End stop on the lifting shaft of a robot, one near each end of the shaft.

- Shaft: 20 mm, hardened. A round groove holds a wire snap ring of 2 mm wire, centred on the shaft's surface, 7 mm behind the face that strikes.
- It lands on urethane buffers of 22 mm bore and at least 40 mm outside diameter.
- Blow: 7.6 kg at 1.2 m/s, and with it the turning screw nut, pulleys and motor rotor, which act as about 10 kg more at the same speed; then up to 500 N from the drive. It must not creep along the shaft.
- It goes on after the shaft is through its nuts, and comes off again for service.
- Room: it turns with the shaft inside an opening 50 mm wide.
- Bare metal near the product; no flaking finish.
- 1,200 a year, two to a robot.

A clamp alone holds only as well as its screw was tightened, so the snap ring takes the blow. I recess the collar's rear end to 22.2 mm, closing with a 45° cone. The cone bears on the wire and presses it into its groove, and the recess keeps the ring from opening.

The body is 40 mm across and 10 thick, which covers the smaller buffer fully and leaves 5 mm to the opening. A 1.5 mm slit on one side and an M4 screw across it, 14 mm from the axis, close the 20 mm bore on the shaft and stop any rattle. For fitting, the collar slides past the groove, the ring snaps in, and the collar is drawn back over it.

Stainless 304, turned from bar and then drilled and slit, needs no coating that could flake.

The model, in CadQuery:

```python
"""Collar."""

import math
import cadquery as cq

CLEAR = {3: 3.4, 4: 4.5, 5: 5.5, 6: 6.6, 8: 9}
LEAD_IN = 0.5  # chamfer on bores and spigots
QUILL_D = 20
COLLAR_D, COLLAR_T, COLLAR_SLIT, COLLAR_SCREW, COLLAR_SCREW_X, COLLAR_SEAT_Y, COLLAR_WELL = 40, 10, 1.5, 4, -14, -6, 7.5
SNAP_WIRE = 2
SNAP_GROOVE_R = 1.1
SNAP_SUNK = 3


def holes(d, y0, y1):
    """The clamp screw's bore from y0 to y1."""
    return (
        cq.Workplane("XZ", origin=(0, y0, 0))
        .center(COLLAR_SCREW_X, COLLAR_T / 2)
        .circle(d / 2)
        .extrude(y0 - y1)
    )


def snap_recess():
    """The collar's recess, as (radius, height): its cone bears on the wire ring."""
    cone = COLLAR_T - SNAP_SUNK - SNAP_WIRE / 2 * math.sqrt(2)
    return (QUILL_D / 2 + SNAP_GROOVE_R, COLLAR_T), (QUILL_D / 2 + SNAP_GROOVE_R, cone + SNAP_GROOVE_R), (QUILL_D / 2, cone)


recess = (
    cq.Workplane("XZ")
    .polyline([*snap_recess(), (QUILL_D / 2, COLLAR_T)])
    .close()
    .revolve(360, (0, 0, 0), (0, 1, 0))
)
slit = (
    cq.Workplane("XY")
    .box(COLLAR_D, COLLAR_SLIT, COLLAR_T, centered=(False, True, False))
    .translate((-COLLAR_D, 0, 0))
)

collar = (
    cq.Workplane("XY")
    .circle(COLLAR_D / 2)
    .extrude(COLLAR_T)
    .edges("%CIRCLE")
    .chamfer(LEAD_IN)
    .faces(">Z")
    .workplane(origin=(0, 0, COLLAR_T))
    .hole(QUILL_D)
    .faces("<Z")
    .edges(cq.selectors.RadiusNthSelector(0))
    .chamfer(LEAD_IN)
    .cut(recess)
    .cut(slit)
    .cut(holes(COLLAR_WELL, -COLLAR_D, COLLAR_SEAT_Y))
    .cut(holes(CLEAR[COLLAR_SCREW], COLLAR_SEAT_Y, 0))
    .cut(holes(COLLAR_SCREW, 0, COLLAR_D))
)

result = collar
```
